A robot's vertical shaft passes through a spinning ball screw nut. At the bottom of its stroke a collar on the shaft must land on a urethane ring held still above that nut. This part supports the ring. Datum: shaft axis and top of the nut bearing's fixed flange.

- Fixed flange: 64 mm diameter, six M4 screws on 56 mm. Above it the fixed bearing ring is 48 mm across, up to z 15.
- Spinning nut: 32 mm across, up to z 24.
- Shaft: 16 mm, sliding and turning.
- Urethane ring: 18 × 32 × 8 mm, underside at z 27.5, free to bulge.
- Impact: 12 kN downward.
- A cover tube, 42 mm bore and 46 mm outside, begins at z 23 and surrounds the space above. On one side of the tube the cover's inside slopes down, from z 25 at 23 mm from the axis to z 21 at 27 mm.
- The six screws must be reachable from above.

1,200 are needed a year.

The support has to bridge the spinning nut and stand on the fixed flange, so it is a stepped cup. All its main surfaces are round, which suits turning. It is made of 42CrMo4 steel, from bar bought quenched and tempered to a yield strength of at least 650 MPa, so it needs no hardening after turning. It is blackened and oiled against rust, and the recess is degreased before the urethane is glued in.

The 48.3 mm bore centres on the bearing ring. Above, the cup clears the nut by 1 mm at the side and 0.5 mm on top. Its neck is 39 mm across and enters the cover tube with 1.5 mm to spare; the wider shoulder stops 1.5 mm below the tube, and its 3.5 mm bevel clears the cover's slope by 2 mm. A 0.5 mm recess locates the urethane and leaves its side free.

Six 9.5 mm windows let the screws and driver in. The ribs between them are about 17 × 2.5 mm, so 12 kN gives 12,000 / 256 = 47 MPa. The 5.5 mm shoulder between neck and ribs is stressed more, in bending. Its bevel leaves 4.5 mm at the ribs, and the middle of the urethane's load lies 11.3 mm inside them, so the stress is at most 12,000 × 11.3 / 344 = 394 MPa. The 3 mm roof under the urethane is bent to 12,000 × 4.2 / 160 = 315 MPa. The 2.5 mm neck wall that holds it takes up to 12,000 × 5.4 / 119 = 545 MPa in bending and 42 MPa in compression, about 590 MPa in all. A cup of 6061-T6 aluminium, which yields at 276 MPa, would bend for good, and there is no room for a thicker roof. The steel's 650 MPa is a tenth above the highest of these stresses. It makes the cup 138 g, about 90 g more than in aluminium. Roof and ribs are still to be tested at 12 kN, as these sums leave out how the ribs bend when the shoulder tilts. The impact passes straight down into the flange and does not pull on the screws.

The part in CadQuery (millimetres):

```python
"""Stop cup, about the shaft's axis; 42CrMo4 steel, quenched and tempered to a yield strength of at least 650 MPa.

Heights count from the robot's mounting face: the top of the bearing's fixed flange, z 0 in the brief, is CUP_SEAT, z 293 here.
"""

import cadquery as cq


def evenly(count, first=0):
    return [first + 360 * k / count for k in range(count)]


LEAD_IN = 0.5
GLUE_PLAY = 0.1
CLEAR = {3: 3.4, 4: 4.5, 5: 5.5, 6: 6.6, 8: 9}  # ISO 273 medium
UPPER_BUFFER = (18, 32, 8)  # bore, diameter and height
BUFFER_SUNK = 0.5
NUT_RING, NUT_FLANGE, NUT_CIRCLE = (48, 21), (64, 6), 56  # the nut's bearing ring and its flange: diameter and length; then the diameter of the screws' circle
NUT_ANGLES = evenly(6, 30)
SCREW_SEAT = 287
SCREW_FACE = 277
SCREW_HEAD = 32
SCREW_LONG = 40
CUP_SEAT, CUP_FLANGE, CUP_WALL, CUP_PLAY = SCREW_SEAT + NUT_FLANGE[1], 4, 2.5, 0.3
CUP_SHOULDER, CUP_BEVEL, CUP_ROOF, CUP_WINDOW = 314.5, 3.5, SCREW_FACE + SCREW_LONG + 0.5, (9.5, 26.5)  # window: wide, and the radius at which its inner round end is centred
UPPER_BUFFER_SEAT = CUP_ROOF + 3


def cup_profile():
    """Its flange stands on that of the screw nut's bearing ring, which centres it; the rest clears the nut."""
    bore, head, flange, recess = (NUT_RING[0] + CUP_PLAY) / 2, SCREW_HEAD / 2 + 1, NUT_FLANGE[0] / 2, (UPPER_BUFFER[1] + GLUE_PLAY) / 2
    wall, ceiling, top = bore + CUP_WALL, SCREW_SEAT + NUT_RING[1] + 1, UPPER_BUFFER_SEAT + BUFFER_SUNK
    return [(bore, CUP_SEAT), (flange, CUP_SEAT), (flange, CUP_SEAT + CUP_FLANGE), (wall, CUP_SEAT + CUP_FLANGE), (wall, CUP_SHOULDER - CUP_BEVEL),
            (wall - CUP_BEVEL, CUP_SHOULDER), (head + CUP_WALL, CUP_SHOULDER), (head + CUP_WALL, top), (recess, top), (recess, UPPER_BUFFER_SEAT),
            (UPPER_BUFFER[0] / 2, UPPER_BUFFER_SEAT), (UPPER_BUFFER[0] / 2, CUP_ROOF), (head, CUP_ROOF), (head, ceiling), (bore, ceiling)]


def make_stop_cup():
    cup = cq.Workplane("XZ").polyline(cup_profile()).close().revolve(360, (0, 0, 0), (0, 1, 0))

    # both rims of the flange, the mouth of the bore and the outer rim at the top
    cup = cup.edges(cq.selectors.RadiusNthSelector(-1)).chamfer(LEAD_IN)
    cup = cup.faces("<Z").edges(cq.selectors.RadiusNthSelector(0)).chamfer(LEAD_IN)
    cup = cup.faces(">Z").edges(cq.selectors.RadiusNthSelector(-1)).chamfer(LEAD_IN)

    wide, inner = CUP_WINDOW
    flange_top = cq.Workplane("XY", origin=(0, 0, CUP_SEAT + CUP_FLANGE))
    windows = (
        flange_top.polarArray(inner + wide / 2, NUT_ANGLES[0], 360, len(NUT_ANGLES))
        .slot2D(2 * wide, wide)
        .extrude(CUP_ROOF - CUP_SEAT)
    )
    screw_holes = (
        flange_top.polarArray(NUT_CIRCLE / 2, NUT_ANGLES[0], 360, len(NUT_ANGLES))
        .circle(CLEAR[4] / 2)
        .extrude(-CUP_FLANGE)
    )
    return cup.cut(windows).cut(screw_holes)


result = make_stop_cup()
```
